Please design the stop on the end of a wooden peg, so that a bag's strap can't slip off. Children also grab it to pull a cart along, with up to 90 N.

The peg is 11.9 mm thick and ends in a square shoulder. From the shoulder a round tenon, 7.9 mm thick and 12 mm long, sticks out along the axis. The peg slopes up 27 degrees, and the pull is horizontal. The stop mustn't come loose, as the users are three and up and might put it in their mouths. Quantity: 5,000 a year, indoor use.

A ball has no corners for a hand or mouth. At 24 mm it stands 6 mm proud of the peg all round, enough to hold a strap. It is turned from beech rod, bored in the same clamping so that the hole runs true, and varnished outside.

The side towards the peg is cut flat, 10 mm from the centre. That flat is 13.3 mm across, so the peg's whole shoulder seats on it and the bore has no thin feather edge.

The bore is 8 mm wide and 13 mm deep. It is 0.1 mm wider than the tenon, for glue, and leaves 1 mm at its end, with 9 mm of wood beyond. The pull along the peg is 80 N on about 300 mm² of glue, or 0.27 MPa. Since a loose ball could choke a child, samples still need a pull test.

CAD program (CadQuery, mm):

```python
"""Ball."""

import cadquery as cq

BALL_D, BALL_FLAT = 24, 10  # flat: from the ball's centre to the peg's shoulder
TENON_D = 8
TENON_L = 12
SPARE = 1  # the bore's depth beyond the tenon's end

ball = cq.Workplane("XY").sphere(BALL_D / 2).workplane(offset=-BALL_FLAT).split(keepTop=True)
hole = (
    cq.Workplane("XY", origin=(0, 0, -BALL_FLAT))
    .circle(TENON_D / 2)
    .extrude(TENON_L + SPARE, both=True)
)

result = ball.cut(hole)
```
